The turning top of a drone's outrunner motor joins propeller, shaft and magnet can at up to 6,200 rpm, 3 N m and 96 N of lift; 12,000 are needed a year, for wet outdoor use. In mm down from its top face, the can (76 outside, 69 bore) starts at 2, the windings at 5.5 between radii of 19 and 30, the stator's core at 7.5 between radii of 14 and 31, the fixed bearing tube at 8.5 between radii of 9.5 and 14, and a wave spring, 12.6 across, at 9.4. The shaft has a 10.02 press seat and a head 13 across and 1.5 thick that must end flush with the top, where the blade holder lies flat, held by two M4 screws 11 either side of the axis that reach 7 down.

At this speed concentricity matters most. The bell is turned from 6061-T6, and the can's spigot and the shaft's bore are cut in one chucking.

The bore is 10 mm, so the shaft presses in with 0.02 mm of interference. Its head sits in a recess 14 mm wide and 1.5 mm deep. Lift pulls the bell up against that head, so the press fit needn't carry it.

The middle is 7 mm thick, which gives the M4 screws their full thread and still clears the bearing tube by 1.5 mm. The tightest gap is at its edge, 15 mm from the axis, which runs only 0.5 mm above the stator's core. Lift and the wave spring both push the bell up, away from the core, but a hard push from above can take 0.4 mm of that gap before the spring is flat. The 0.1 mm left is no more than the height of a laminated core can vary, so the bell can rub on it. The middle must thin to 6 mm: it then clears the core by 1.5 mm, and the M4 screws still have 6 mm of thread, with their ends 1.5 mm above the bearing tube. Further out the web thins to 4 mm and clears the windings by 1.5 mm. A short boss, 13.4 mm across, reaches down to 9.4 mm and presses on the wave spring.

The spigot is 68.94 mm across, which leaves a thin bond line in the can. There are four tapped holes, of which the holder uses two.

The part in CadQuery (millimetres):

```python
"""Motor bell."""

import cadquery as cq

POD_TOP = 15
BEARING_BORE = 10
BEARING_W = 6
BEARING_GAP = 9
BEARING_SPAN = 2 * BEARING_W + BEARING_GAP
WAVE_SPRING = (12.6, 10, 0.2, 0.6)  # outside, bore, thickness and fitted height over bearings of full width and without play
BELL_D = 76
BELL_TOP = 46
BELL_RIM = 2
BELL_HUB = 7
CAN_BORE = 69
SHAFT_HEAD = (13, 1.5)
HOLDER_SCREW_Y = 11

BELL_DEPTH = BELL_TOP - POD_TOP - BEARING_SPAN - WAVE_SPRING[-1]
BELL_UNDERSIDE = [
    (6.7, -BELL_DEPTH),
    (6.7, -BELL_HUB),
    (15, -BELL_HUB),
    (18, -4),
    (CAN_BORE / 2 - 0.43, -4),
    (CAN_BORE / 2 - 0.03, -3.6),
    (CAN_BORE / 2 - 0.03, -BELL_RIM),
    (BELL_D / 2, -BELL_RIM),
]

bell = (
    cq.Workplane("XZ")
    .polyline([(0, -BELL_DEPTH), *BELL_UNDERSIDE, (BELL_D / 2, -0.8), (BELL_D / 2 - 0.8, 0), (0, 0)])
    .close()
    .revolve(360, (0, 0), (0, 1))
    .faces(">Z")
    .workplane(origin=(0, 0, 0))
    .cboreHole(BEARING_BORE, SHAFT_HEAD[0] + 1, SHAFT_HEAD[1])
    .faces(">Z")
    .workplane(origin=(0, 0, 0))
    .polarArray(HOLDER_SCREW_Y, 0, 360, 4)
    .hole(4)
)

result = bell
```
